Bag handles and bars rest on the inner link of each prosthetic finger, and bare nylon is slippery. Design the grip pad for that place, 600 a year.

Datum: the finger's middle joint, x to the fingertip, z to the back of the finger. The link is 17.6 mm wide with bevelled palm edges. Its palm surface bulges: at the rear and front ends of the waist it lies at about z = -9.7 and -10.3, and on the middle finger's longer link at -10.1 and -10.4. It has a waist for the pad from x = -22.1 to -13.9: 14.8 mm wide, palm face at z = -8.8, palm corners bevelled 2.2 mm. On the flanks the waist ends in a rounded top at z = 1.1.

A 0.8 mm tendon runs lengthwise behind the pad at y = -2.6. When the knuckle is well bent it comes down to the level of the waist's palm face, and it must not rub.

A bar may press with 37 N. The pad meets rain, hand cream and kitchen grease, from -10 to 50 °C.

Nitrile rubber grips well and stands grease, and a small press mould gives it ears and grooves in one shot. The mould parts across the middle of the ears, so both halves draw along the finger.

The pad is a U, 8 mm long, that wraps the waist. Its ears run up the flanks to z = 1, so a sideways drag pushes against the link and not only on the bond. They are 1.5 mm thick and stand 0.1 mm proud of the link's sides. Four slanting grooves, 0.2 mm deep, texture each ear.

Under the finger the rubber is 2 mm thick and reaches z = -10.8. A handle should touch rubber before nylon, and here the pad stands at least 0.4 mm proud. If it ended at z = -10.4, it would stand only 0.1 mm proud of the nylon at its front end, and on the middle finger it would be merely flush. The rounded ends leave a flat of 6 by 13.4 mm, and 37 N on that is 0.46 MPa, which is light. The lower edges are bevelled like the link's and rounded.

For the tendon there is a groove in the back, 2.4 mm wide and 0.7 mm deep. That leaves 1.3 mm of rubber beneath it.

CAD program (CadQuery, mm):

```python
"""Link pad."""

import cadquery as cq

JOINT_R = 8
LINK_W = 17.6
LINK_FACET = 2.2
BELLY_DEPTH = 10
EAR_BACK, EAR_W, EAR_TOP, EAR_T = 18, 8, 1, 1.4  # the ears of the link pad
EAR_GROOVES, EAR_GROOVE_PITCH, EAR_GROOVE_L, EAR_GROOVE_W, EAR_GROOVE_H, EAR_GROOVE_ANGLE = 4, 1.4, 5, 0.6, 0.2, 30
LINK_PAD_SEAT, PAD_PROUD = 8.8, 0.8
CORD_WAY = 2.4
CORD_Y = -2.6
PAD_GROOVE = 0.7  # the tendon's way in the back of the link pad, when the knuckle is well bent


def side_view(y):
    """The sketch plane of a side view at y; it is extruded toward -Y."""
    return cq.Workplane("XZ", origin=(0, y, 0))


def link_pad_core():
    """The waist of the inner link that the pad clips round, from the middle joint."""
    half = LINK_W / 2 - EAR_T
    return (
        cq.Workplane("XY", origin=(-EAR_BACK, 0, -LINK_PAD_SEAT))
        .box(2 * EAR_W, 2 * half, 2 * JOINT_R, centered=(True, True, False))
        .faces("<Z").edges("|X").chamfer(2.2)
    )


def link_pad_body(margin):
    height = EAR_TOP + BELLY_DEPTH + PAD_PROUD + 12 * margin
    width = 2 * (LINK_W / 2 + 0.1 + 10 * margin)
    return (
        cq.Workplane("XY", origin=(-EAR_BACK, 0, EAR_TOP + margin - height))
        .box(EAR_W + 2 * margin, width, height, centered=(True, True, False))
        .faces(">Z").edges("|Y").fillet(EAR_W / 2 - 0.5 + margin)
        .faces("<Z").edges("|X").chamfer(LINK_FACET)
        .cut(link_pad_core())
    )


pad = link_pad_body(0).faces("<Z").edges("|Y").fillet(1)
for y in (EAR_GROOVE_H - LINK_W / 2 - 0.1, LINK_W / 2 + 0.1):
    grooves = (
        side_view(y)
        .center(-EAR_BACK, EAR_TOP - EAR_W / 2 - 0.5)
        .rarray(1, EAR_GROOVE_PITCH, 1, EAR_GROOVES)
        .slot2D(EAR_GROOVE_L, EAR_GROOVE_W, EAR_GROOVE_ANGLE)
        .extrude(EAR_GROOVE_H)
    )
    pad = pad.cut(grooves)
cord_way = (
    cq.Workplane("YZ", origin=(-EAR_BACK, 0, 0))
    .center(CORD_Y, -LINK_PAD_SEAT)
    .slot2D(CORD_WAY, 2 * PAD_GROOVE)
    .extrude(EAR_W, both=True)
)
pad = pad.cut(cord_way)

result = pad
```
